Two light brackets hang under a field robot's body and carry a 20 mm power cable. Please design the piece that joins each upright to the frame; a bracket has two, one under each side rail.

Datum is the lower outer edge of the frame's side rail, a 40 mm square steel tube. The floor sheet is welded under the rail and covers the inner 9.5 mm of its underside. A side sheet lies on the rail's outer face and hangs 26 mm below the rail. The upright is a 25 mm square tube, centred 15.5 mm in from the outer face, and is cut to suit your piece. Its seam should not end up behind the side sheet. The cable weighs little, but crop or a boot may push the bracket lengthwise with 200 N, 86 mm below the upright's top. Mud and fertilizer reach it. Yearly need: 120.

Between the floor sheet's edge and the rail's outer face there are 30.5 mm of bare rail. A 30 mm square tube, laid along the rail and flush outside, fills that and leaves half a millimetre to the floor. It is also 30 high, so the upright's seam lies 4 mm below the side sheet's edge.

The push of 200 N acts 116 mm below the rail, which makes 23 N m. I make the foot 46 mm long, so its seams on the rail take that as a couple of about 500 N. The 25 mm upright on its own would have a little over half that length.

The wall is 2 mm, which welds well to the thin tubes on both sides. S235 stock, two square cuts and no holes: nothing else is asked of it. The ends stay open, so water runs out. It is coated with the frame after welding.

The model, in build123d:

```python
"""Hanger foot, about its own middle: x runs along the rail and z points up. The brief's datum, the rail's lower outer edge, lies 15 mm out and 15 mm up from there."""

import math
from build123d import *

TUBE_WALL = 2
FOOT = 30
FOOT_L = 46


def tube(length, w, h, wall=TUBE_WALL, mitres=(0, 0)):
    """A hollow section along x, as long as its middle line; a positive mitre makes the +y side longer."""
    with BuildSketch(Plane.YZ) as section:
        RectangleRounded(w, h, 1.5 * wall)
        RectangleRounded(w - 2 * wall, h - 2 * wall, wall / 2, mode=Mode.SUBTRACT)
    extrude(section.sketch, amount=length / 2 + w, both=True)
    for end, angle in zip((-1, 1), mitres):
        split(bisect_by=Plane((end * length / 2, 0, 0), z_dir=(-end, math.tan(math.radians(angle)), 0)))


with BuildPart() as p:
    tube(FOOT_L, FOOT, FOOT)

result = p.part
```
